- Holds a fuse holder of up to 110 g on a 35 mm rail, even an upright one. Snaps on by hand; a screwdriver releases it.
- Datum: x from the rail's middle, z from the holder's underside, mm.
- Rail lip: edge at x 17.5, z 4.5 to 5.5. A fixed hook holds the other lip.
- Case channel: 12 wide, ceiling at z 5.5, open below, ending at x 41.5.
- Side grooves in the channel: 14.4 across, z 2.1 to 4.0, x 20.9 to 29.9 and 31.5 to 39.4.
- A bar crosses the channel at x 30 to 31.4, down to z 2.5.
- A coil spring, 3.8 diameter, lies at z 3.4 from x 20 to that bar. It pushes toward the rail with about 4.4 N at rest and 9 N after 2.8 mm.
- 300,000 a year; air to 60 °C.

Acetal slides on the case without grease and stands repeated levering. It is injection moulded, parted at the top of its runners, with the body cored to even out the walls.

The nose reaches x 15.4. A ramp under it lets the rail lip push the latch back. Pulled out 2.8 mm, the nose stands at 18.2, 0.7 mm clear of the lip.

Above the nose a 1.2 mm flat catches the lip, then a 45° wedge rises. The lip's edge meets the wedge before the latch is fully home, so the spring keeps pressing. With about 5 N and a friction of 0.15, latch and hook hold 2 × 5 × 0.15 = 1.5 N, against 1.1 N of weight.

Runners 14 mm across carry the latch, and the groove ends stop it both ways. A notch clears the crossbar. The tail ends at x 48.7, outside the case, with a 2.4 × 6.8 mm slot for the screwdriver.

The model, in CadQuery:

```python
"""Rail latch."""

import cadquery as cq

draft = 0.6
half_width = 9
rib = 1.4
rail_half = 17.65
rail_z = 5.5
rail_slot = 1.2
latch_half, latch_top, latch_thick, latch_end, loop_bar, loop_slot = 5.8, 5.3, 3, 48.7, 1.5, (2.4, 6.8)
catch_x, wedge_x, latch_travel, runner_from, runner_to, runner_top, runner_y = 15.4, 16.6, 2.8, 21, 36.5, 3.8, 7
spring_x = 20
spring_z = 3.4
spring_length = 10
spring_d = 3.8
abutment_z = 2.5
abutment_x = spring_x + spring_length


def drafted(x0, x1, y0, y1, z, amount, r=0, corners=None):
    """Extrudes a rectangle, given by its sides, with walls that lean in by the draft."""
    sketch = cq.Sketch().rect(x1 - x0, y1 - y0)
    if r:
        sketch = sketch.vertices(corners).fillet(r)
    return (
        cq.Workplane("XY", origin=((x0 + x1) / 2, (y0 + y1) / 2, z))
        .placeSketch(sketch)
        .extrude(amount, taper=draft)
    )


def latch_pockets():
    """The spring's bed between two cored grooves, and the notch for the bar across the case's channel."""
    bed, floor = spring_d / 2 + 0.15, spring_z - spring_d / 2 - 0.05
    pockets = drafted(abutment_x - latch_travel - 0.3, abutment_x + rib + 0.3, -half_width, half_width,
                      rail_z, abutment_z - 0.3 - rail_z)
    for y0, y1 in ((-bed, bed), (bed + 1, latch_half - 1.2), (1.2 - latch_half, -bed - 1)):
        pockets = pockets.union(drafted(spring_x, abutment_x + 3, y0, y1, rail_z, floor - rail_z))
    core = drafted(abutment_x + 4.2, 40, 1.2 - latch_half, latch_half - 1.2, rail_z, latch_top - 1.8 - rail_z, 0.6)
    return pockets.union(core)


under, catch_z, belly = latch_top - latch_thick, rail_z - rail_slot, 0.5

# the ramp under the nose rides over the rail's lip; the one above it clamps the lip's edge
profile = (
    cq.Workplane("XZ")
    .polyline([(catch_x, runner_top), (rail_half + 0.6, belly), (34, belly), (39, under), (50, under), (50, latch_top),
               (wedge_x + latch_top - catch_z, latch_top), (wedge_x, catch_z), (catch_x, catch_z)])
    .close()
    .extrude(half_width, both=True)
)
lower, upper = (
    drafted(catch_x - 1, latch_end, -latch_half, latch_half, runner_top, amount, 2.5, ">X") for amount in (-5, 5)
)
latch = lower.union(upper).intersect(profile)
latch = latch.faces(">Z").edges("not <X").fillet(0.4)

runners = (
    cq.Workplane("XY", origin=((runner_from + runner_to) / 2, 0, under))
    .rect(runner_to - runner_from, 2 * runner_y)
    .extrude(runner_top - under)
)
latch = latch.union(runners).cut(latch_pockets())

# foot that a screwdriver levers against
latch = latch.union(drafted(latch_end - loop_bar, latch_end - 0.05, -1.2, 1.2, under, 0.2 - under, 0.4))

# screwdriver slot and the point beside it
slot = (
    cq.Workplane("XY", origin=(latch_end - loop_bar - loop_slot[0] / 2, 0, latch_top))
    .rect(*loop_slot)
    .extrude(-latch_thick)
    .edges("|Z")
    .fillet(0.4)
)
point = cq.Workplane(obj=cq.Solid.makeCone(0.5, 0.2, 0.7, cq.Vector(latch_end - loop_bar + 0.55, 0, latch_top)))

result = latch.cut(slot).union(point)
```
